- Stiffens one edge of a refuse bin's hinged floor, and carries that edge on the hinge.
- Datum: hinge axis, with the floor shut; x along the floor, y up.
- Floor: a 3 mm aluminium sheet from x = 12 to 449, its underside at y = 15.
- Hinge: a 6 mm pin in a plain bush, 8 mm outside, with a 12 mm flange.
- A post's face is 6 mm from the rib's middle plane, on the outer side.
- The floor swings down by 80 degrees. A fixed tray's edge is then 9 mm in front of the axis and 44 to 45 mm below it.
- Load: 400 N spread over the floor. Four supports share it: a rib like this at each side edge, free to turn on its pin, and two levers near the middle, which an actuator holds.
- Wet, dirty waste. Six are needed a year.

The tray sets the depth. With the floor open, its edge lies 16.5 mm from the line through the hinge along the rib, so I stop the rib 12 below the axis and keep about 4.5 mm clear.

That still gives 27 mm of depth near the hinge. The pin carries no moment, so the floor sheet passes the rib's load on to the levers, and the rib bends less than a cantilever would. Even if it carried its quarter of the load alone as a cantilever, 100 N x 0.23 m = 23 N m on a section of 27 x 6 makes 32 MPa. Soft 5052 beside a weld bears that. From a third of its length the rib tapers to 9 mm at the tip, since the moment fades there.

It is laser-cut from 6 mm 5052 and welded under the floor sheet, which is aluminium too. The rib ends 6 mm short of the sheet's edge. A boss of radius 12 surrounds the 8 mm hole for the bush. The laser cuts this hole at 7.5, and it is reamed to 8 H7 after welding, since a laser-cut hole is too rough and tapered to hold a pressed bush. With 3 mm on each side of its middle plane, it leaves 3 to the post, and the bush's flange takes 1 of that.

CAD program (CadQuery, mm):

```python
"""Flap rib."""

import cadquery as cq

STAND_PIVOT = 12
CAGE = 20
CAGE_X = (-195, 266)
BIN_L = CAGE_X[1] - CAGE_X[0] - CAGE
PIN_D = 8
RIB_PIN_D = 6
FLAP_UP = 15
FLAP_FROM = 12
RIB_T = 6
RIB_R = 12
FLAP_TO = BIN_L + 8
BUSHES = {PIN_D: (10, 15, 7.5), RIB_PIN_D: (8, 12, 6), STAND_PIVOT: (14, 20, 6)}

rib = (
    cq.Workplane("XY")
    .moveTo(0, -RIB_R)
    .lineTo(FLAP_TO / 3, -RIB_R)
    .lineTo(FLAP_TO - 6, FLAP_UP - 9)
    .lineTo(FLAP_TO - 6, FLAP_UP)
    .lineTo(FLAP_FROM, FLAP_UP)
    .lineTo(0, RIB_R)
    .threePointArc((-RIB_R, 0), (0, -RIB_R))
    .close()
    .moveTo(0, 0)
    .circle(BUSHES[RIB_PIN_D][0] / 2)
    .extrude(RIB_T / 2, both=True)
)

result = rib
```
